Each finger of a robot hand turns in a housing that also holds its worm drive. Datum: the finger's axis, x along it, y to the back, z toward the fingertip.

- Finger hub: 10 mm wide, on a 3 mm pin in two bronze bushes (barrel 4.02 × 2 mm, pressed into a 4 mm seat, flange 5.3 × 0.5 mm).
- Worm axis: y = 10.7. Motor face z = −11.5, M1.6 threads 5.6 mm either side in y. Thrust guide, 4.02 mm barrel, pressed in likewise, seats at z = −9; end guide, M6 × 0.5, ends at z = 7.
- Wheel: radius 8, 6 mm wide; its flat, 3 mm from the axis, must land on a stop at 83° of closing.
- Rod dowel: 2.5 mm, ground to 0/−0.002 mm and pressed in, at y = 1, z = 10.1.
- Cap hooks: 2.8 mm cross holes at y = 8.9, z = −1.5.
- Palm frame: face y = −0.4, groove 15.2 mm wide, 2.2 mm holes at x = ±4.2, z = −16.3.

Worst load: 50 N toward the back at z = 47, with 420 N of worm thrust. Neighbouring axes are 18.2 mm apart. Quantity: 4,000 a year.

Bearings, gear centres and stop all hang on one piece, so it is milled from 7075 and its small holes are drilled in a jig. A drill alone would leave the press fits loose, so the 4 mm seats of bushes and thrust guide are then reamed. A reamer holds 0.006 mm at best, so the dowel's hole is reamed slightly small and then honed to 2.490–2.494 mm: the dowel sits 0.004 to 0.010 mm tight.

Two 2 mm ears stand 11.1 mm apart, 15.1 mm over all, which fits the groove. The bushes go in from outside, and their noses stand 0.5 mm inside the ears, so the hub runs between them with 0.05 mm each side. Two 2.5 mm walls hold the worm's guides.

A sill joins the ears in front. It carries a 2.6 mm wide tongue, whose top lies 3 mm below the axis, where the wheel's flat lands.

A 3.8 mm tang reaches down to z = −20 and takes two M2 screws. The 50 N load pries it about its end: 50 × 67 / (2 × 3.7) = 450 N per screw, or 220 MPa. The dowel's boss keeps a 1.55 mm wall. Corners in the deep well have a 3.1 mm radius, for a 6 mm cutter.

CAD program (FreeCAD, mm):

```python
"""Knuckle."""

import math
import FreeCAD as App
import Part
from FreeCAD import Vector

MODULE = 0.6
TEETH = 24
WORM_PITCH_D = 7
WHEEL_PITCH_R = MODULE * TEETH / 2
CENTRES = WHEEL_PITCH_R + WORM_PITCH_D / 2
WHEEL_FLAT = 3
BUSH_D = 4
BUSH_L = 2
BUSH_FLANGE = 0.5
BUSH_RECESS_D, LEAD_IN = 5.4, 0.3
END_PLAY = 0.05
GUIDE_D = 6
FLOOR, BRIDGE = (-11.5, -9), (4.5, 7)  # the two walls that guide the worm
BRIDGE_Y = (CENTRES - 3.8, CENTRES + 3.8)
FLOOR_BACK = CENTRES + 7.1
MOTOR_FLANGE, MOTOR_SCREW_PITCH = (8.4, 14.2, 3), 11.2
CUTTER_R, WELL_R = 2.1, 3.1  # inside corners, and those of the knuckle's deep well
DOWEL_HOLE = 2.49
DOWEL_BOSS = 2.8
HUB_W = 10
KNUCKLE_GAP = HUB_W + 2 * (BUSH_FLANGE + END_PLAY)
KNUCKLE_W = KNUCKLE_GAP + 2 * BUSH_L
TANG_Y, TANG_END, TANG_SCREWS = (-0.4, 3.4), -20, [(-4.2, -16.3), (4.2, -16.3)]
SILL_Y, SILL_TOP, TONGUE_W = (-5.9, -4.1), -5, 2.6  # the sill joins the knuckle's ears and carries the tongue
CATCH_AT, CATCH_D = (CENTRES - 1.8, -1.5), 2.8  # a cap's two hooks snap into cross holes, where a pin frees them
ROD_BASE = (1, 10.1)

X, Y, Z = Vector(1, 0, 0), Vector(0, 1, 0), Vector(0, 0, 1)
TOP = App.Rotation()
SIDE = App.Rotation(Vector(1, 1, 1), 120)  # sketch plane (y, z); it extrudes toward +x
FRONT = App.Rotation(X, 90)  # sketch plane (x, z); it extrudes toward -y


def belt(*circles):
    """The outline that runs anticlockwise round circles (u, v, r); r = 0 is a corner, a negative r a hollow."""
    following = circles[1:] + circles[:1]
    spans = []
    for (u0, v0, r0), (u1, v1, r1) in zip(circles, following):
        way = math.atan2(v1 - v0, u1 - u0) - math.asin((r1 - r0) / math.hypot(u1 - u0, v1 - v0))
        out = Vector(math.sin(way), -math.cos(way), 0)
        spans.append((Vector(u0, v0, 0) + out * r0, Vector(u1, v1, 0) + out * r1))
    edges = []
    for (a, b), (c, _), (u, v, r) in zip(spans, spans[1:] + spans[:1], following):
        edges.append(Part.LineSegment(a, b).toShape())
        if (c - b).Length > 1e-6:
            centre = Vector(u, v, 0)
            middle = centre + (b + c - centre * 2).normalize() * abs(r)
            edges.append(Part.Arc(b, middle, c).toShape())
    return Part.Face(Part.Wire(edges))


def plate(u0, u1, v0, v1, r=0.0):
    """A rectangle between its limits, with corner radius r."""
    return belt((u0 + r, v0 + r, r), (u1 - r, v0 + r, r), (u1 - r, v1 - r, r), (u0 + r, v1 - r, r))


def extrude(outline, plane, start, end):
    """The outline on a sketch plane, extruded between two distances along the plane's normal."""
    solid = outline.extrude(Vector(0, 0, end - start))
    solid.Placement = App.Placement(plane.multVec(Vector(0, 0, start)), plane)
    return solid


MOTOR_SCREWS = [(0, CENTRES + s * MOTOR_SCREW_PITCH / 2) for s in (-1, 1)]
GEAR_CASE_BACK = [(FLOOR_BACK, FLOOR[0], 0), (FLOOR_BACK, FLOOR[1], 0), (BRIDGE_Y[1], FLOOR[1], 0), (BRIDGE_Y[1], BRIDGE[1], 0)]


def lead_in(d, mouth, out):
    """The chamfer at the mouth of a hole of diameter d; out looks out of the hole."""
    return Part.makeCone(d / 2, d / 2 + LEAD_IN, LEAD_IN, mouth - out * LEAD_IN, out)


def gear_case_cuts(gap):
    """What every drive's housing has cut from it: the worm's window, the seats of bushes and guides, and the holes for the motor's screws."""
    cuts = [
        extrude(plate(-gap / 2, gap / 2, FLOOR[1], BRIDGE[0], CUTTER_R), FRONT, -20, 0),
        Part.makeCylinder(BUSH_D / 2, 2 * gap, Vector(-gap, 0, 0), X),
    ]
    for s in (1, -1):
        recess = Vector(s * (gap / 2 + BUSH_L - BUSH_FLANGE), 0, 0)
        cuts.append(Part.makeCylinder(BUSH_RECESS_D / 2, 1, recess, X * s))
        cuts.append(lead_in(BUSH_D, recess, X * s))
    cuts.append(Part.makeCylinder(BUSH_D / 2, -FLOOR[0], Vector(0, CENTRES, FLOOR[0])))
    cuts.append(lead_in(BUSH_D, Vector(0, CENTRES, FLOOR[1]), Z))
    cuts.append(Part.makeCylinder(GUIDE_D / 2, 12, Vector(0, CENTRES, 0)))
    for x, y in MOTOR_SCREWS:
        cuts.append(Part.makeCylinder(1.8 / 2, 3, Vector(x, y, FLOOR[0])))
    for x in (MOTOR_FLANGE[0] / 2, -MOTOR_FLANGE[0] / 2 - 10):  # the floor narrows to the motor's flange
        cuts.append(Part.makeBox(10, 22 - BRIDGE_Y[1], -5 - (FLOOR[0] - 1), Vector(x, BRIDGE_Y[1], FLOOR[0] - 1)))
    return cuts


def knuckle_outline():
    r = CUTTER_R
    return belt((TANG_Y[0], TANG_END, 0), (TANG_Y[1], TANG_END, 0), (TANG_Y[1], FLOOR[0], 0), *GEAR_CASE_BACK, (6.6, BRIDGE[1] + r, -r), (*ROD_BASE, DOWEL_BOSS),
                (SILL_Y[0] + 1, -WHEEL_FLAT, 1), (SILL_Y[0] + 1.5, FLOOR[1] + 0.5, 1.5), (TANG_Y[0] - r, FLOOR[0] - 0.8, -r))


def knuckle_pockets():
    """The fork from above: outline and floor of the well behind the sill, the tongue's top, and the sill each side of the tongue."""
    half, out = KNUCKLE_GAP / 2, SILL_Y[0] - 5
    return [(plate(-half, half, SILL_Y[1], BRIDGE_Y[0], WELL_R), FLOOR[1]), (plate(-half, half, out, 2, CUTTER_R), -WHEEL_FLAT),
            (plate(TONGUE_W / 2, half, out, 2, CUTTER_R), SILL_TOP), (plate(-half, -TONGUE_W / 2, out, 2, CUTTER_R), SILL_TOP)]


knuckle = extrude(knuckle_outline(), SIDE, -KNUCKLE_W / 2, KNUCKLE_W / 2)
for outline, floor in knuckle_pockets():
    knuckle = knuckle.cut(extrude(outline, TOP, floor, floor + 25))
for tool in gear_case_cuts(KNUCKLE_GAP):
    knuckle = knuckle.cut(tool)
for d, (y, z) in ((DOWEL_HOLE, ROD_BASE), (CATCH_D, CATCH_AT)):
    knuckle = knuckle.cut(Part.makeCylinder(d / 2, 2 * KNUCKLE_W, Vector(-KNUCKLE_W, y, z), X))
for x, z in TANG_SCREWS:
    knuckle = knuckle.cut(Part.makeCylinder(2 / 2, 10, Vector(x, -5, z), Y))

result = knuckle.removeSplitter()
Part.show(result)
```
